- Holds camera, satellite antenna and two lamps under the clear dome of a robotic mower, and hides their leads.
- Datum: the camera's lens axis for x (right) and y (forward), the deck for z; mm.
- The dome is a teardrop, 294 long, 152 wide and 98 high, from y −186 to 108. It is 2.3 thick.
- Deck towers, 13.5 across, end at z 29.5: (0,−116), (±26,44). 2.9 screws from below.
- Camera board top at z 27.5, screws at x ±15; the lens, 15 across in a 16 mount, reaches z 41.5 and looks up.
- Antenna: 36 square, 12 deep with its 58 ground plate, at y −64, facing the sky.
- Lamps: 20 high, 26 wide, at (±53,50), z 21.5, turned 20° forward from sideways, their faces leaning back 23°.
- A 12 plug passes forward at z 18.5.
- Two mirror arms, 2.4 thick, stand on top 18 to 25 from the lens axis, 35° either side of rearward. Each has a tenon below, from 19.5 to 23.5 and 2.5 long.
- Sun-heated, dry. 5,000 yearly.

The antenna must see the sky through this part, so metal is out. PC-ABS lets the signal through and stands the heat under a dome. One moulding places all the devices relative to each other.

The body follows the dome's teardrop, drawn in by 9 mm, which leaves 6.7 mm to the dome's inside. Its side wall is 2.1 mm thick. The top is flat at z 42.5 and 2.5 mm thick, so the antenna can be bonded directly under it and the lens ends just below its surface, in an opening about 18 mm across.

Bosses hang from the roof to meet the three towers and the camera board. All screws therefore go in from below and none shows through the dome.

Two through mortises, 4.1 × 2.5 mm, fix the place and angle of the mirror arms. The lamp windows and the 14 mm plug hole lie across the mould's pull, so each has its own slide.

The model, in CadQuery:

```python
"""Sensor housing. x right, y forward, z up; the lens axis stands at y 256 and the deck at z 224.5."""

import math
from itertools import accumulate
import cadquery as cq

DRAFT = 1  # degrees, on bosses and wells
TEARDROP = [(70, 0), (77, 16), (120, 46), (185, 69), (250, 76), (315, 62), (351, 34), (364, 0)]  # y, half width
TEARDROP_Z, TEARDROP_TALL = 212, 1.46  # its axis, and height over half width
HOUSING_IN, HOUSING_TOP = 9, 267
HOUSING_SCREWS, HOUSING_BOSS_Z = [(0, 140), (26, 300)], 254
LENS_Y, LENS_PLATE = 256, (40, 44)
ARM_TURN, ARM_T = 35, 2.4
ARM_OUT = [(25, 0), (29, 12), (35, 27), (32, 41), (22, 48), (10, 49)]  # radius, height over the housing
ARM_IN = [(18, 0), (23, 13), (29, 27), (27, 38), (20, 43), (10, 45)]
POD_Z = 243
LAMP_AT, LAMP_TURN, LAMP_LEAN, LAMP_L, LAMP_H = (53, 306, 246), 20, 0.42, 26, 20
CAMERA_Z = 252
CAMERA_HOLE_X = 15
PLUG_HOLE = 14
DECK_Z = 224.5
PILOT = {2.2: 1.75, 2.9: 2.3, 3.5: 2.8, 4.2: 3.3}  # holes for thread-forming screws
UP = cq.Vector(0, 0, 1)


def tan(degrees):
    return math.tan(math.radians(degrees))


def both(places):
    """The places on the right, and their mirror images on the left."""
    return [(side * x, *rest) for x, *rest in places for side in ((1, -1) if x else (1,))]


def turned(profile, at=(0, 0)):
    """A body of revolution about an upright axis, from (radius, z) corners."""
    return cq.Workplane("XZ").polyline(profile).close().revolve(360, (0, 0, 0), (0, 1, 0)).translate((*at, 0))


def peg(at, d, root, tip, draft=DRAFT):
    """An upright boss, well or core pin: d across at its root, narrowing toward its tip."""
    return turned([(0, root), (d / 2, root), (d / 2 - abs(tip - root) * tan(draft), tip), (0, tip)], at)


def pilot(at, screw, mouth, end):
    """The drafted hole for a thread-forming screw, with its lead-in."""
    way, r, lean = math.copysign(1, end - mouth), PILOT[screw] / 2, abs(end - mouth) * tan(0.6) / 2
    return turned([(0, mouth), (r + lean + 0.4, mouth), (r + lean, mouth + way * 0.4), (r - lean, end), (0, end)], at)


def fair(points):
    """A curve from the middle plane back to it, square to it at both ends."""
    run = [0, *accumulate((b - a).Length for a, b in zip(points, points[1:]))]
    return cq.Edge.makeSpline(points, tangents=[cq.Vector(1, 0, 0), cq.Vector(-1, 0, 0)], parameters=run, scale=False)


def teardrop_line(less):
    """The right half of the teardrop's plan, drawn in by less."""
    line = fair([cq.Vector(w, y, 0) for y, w in TEARDROP])
    steps = [(1 - math.cos(math.pi * k / 20)) / 2 for k in range(21)]
    points = [line.positionAt(t) + UP.cross(line.tangentAt(t)) * less for t in steps]
    return fair([cq.Vector(0, points[0].y, 0), *points[1:-1], cq.Vector(0, points[-1].y, 0)])


def teardrop(less, low, high):
    """The teardrop drawn in by less, between two heights."""
    line = teardrop_line(less)
    plan = [line.positionAt(0.006 + 0.988 * (1 - math.cos(math.pi * k / 24)) / 2) for k in range(25)]
    body = (
        cq.Workplane("XY")
        .moveTo(0, plan[0].y)
        .lineTo(plan[0].x, plan[0].y)
        .spline([(p.x, p.y) for p in plan[1:]], parameters=list(range(25)), includeCurrent=True)
        .lineTo(0, plan[-1].y)
        .close()
        .revolve(360, (0, 0, 0), (0, 1, 0))
    )
    stretch = cq.Matrix([[1, 0, 0, 0], [0, 1, 0, 0], [0, 0, TEARDROP_TALL, TEARDROP_Z]])
    block = cq.Workplane("XY", origin=(-100, 0, low)).box(200, 400, high - low, centered=False)
    return block.intersect(cq.Workplane(obj=body.val().transformGeometry(stretch)))


def lamp_window(reach=20):
    """The opening for the right lamp."""
    turn = math.radians(LAMP_TURN)
    place = cq.Plane(origin=LAMP_AT, xDir=(0, 0, 1), normal=(math.cos(turn), math.sin(turn), 0))
    corners = [
        place.toWorldCoords((i * LAMP_H / 2, j * (LAMP_L / 2 + 1.2), -2.5 - i * LAMP_LEAN * LAMP_H / 2))
        for i, j in ((1, 1), (-1, 1), (-1, -1), (1, -1))
    ]
    return (
        cq.Workplane("YZ", origin=(LAMP_AT[0] - 22, 0, 0))
        .polyline([(p.y, p.z) for p in corners])
        .close()
        .extrude(22 + reach)
    )


def plate_outline(grow=0.0):
    w, l = LENS_PLATE
    return cq.Sketch().rect(w + 2 * grow, l + 2 * grow).vertices().fillet(4 + grow)


ARM_TENON = (ARM_IN[0][0] + 1.5, ARM_OUT[0][0] - 1.5)

roof = HOUSING_TOP - 2.5
housing = teardrop(HOUSING_IN, DECK_Z, HOUSING_TOP).cut(teardrop(HOUSING_IN + 2.1, DECK_Z - 1, roof))

# Bosses for the screws that come up through the deck towers, and for the camera
bosses = [(p, HOUSING_BOSS_Z) for p in both(HOUSING_SCREWS)] + [(p, CAMERA_Z) for p in both([(CAMERA_HOLE_X, LENS_Y)])]
for p, z in bosses:
    housing = housing.union(peg(p, 6.6, roof, z)).cut(pilot(p, 2.9, z, roof))

# The sunk field round the lens, its opening, and the mortises of the two arms
field = (
    cq.Workplane("XY", origin=(0, LENS_Y + 9, HOUSING_TOP - 0.4))
    .placeSketch(plate_outline(-1.4 * tan(10)), plate_outline().moved(cq.Location((0, 0, 1.4))))
    .loft(ruled=True)
    .intersect(cq.Workplane("XY", origin=(-30, LENS_Y - 12, roof)).box(60, 40, 9, centered=False))
)
mortises = (
    cq.Workplane("XY", origin=(0, LENS_Y, HOUSING_TOP - 4))
    .polarArray(sum(ARM_TENON) / 2, -90 - ARM_TURN, 2 * ARM_TURN, 2)
    .rect(ARM_TENON[1] - ARM_TENON[0] + 0.1, ARM_T + 0.1)
    .extrude(5)
)
housing = housing.cut(field).cut(peg((0, LENS_Y), 19, HOUSING_TOP + 1, roof - 1, 10)).cut(mortises)

# For the two lamps, and for the plug of the front camera's lead
lamp = lamp_window()
plug = peg((0, 0), PLUG_HOLE, 0, 45, -1).rotate((0, 0, 0), (1, 0, 0), -90).translate((0, 335, POD_Z))
housing = housing.cut(lamp).cut(lamp.mirror("YZ")).cut(plug)

result = housing
```
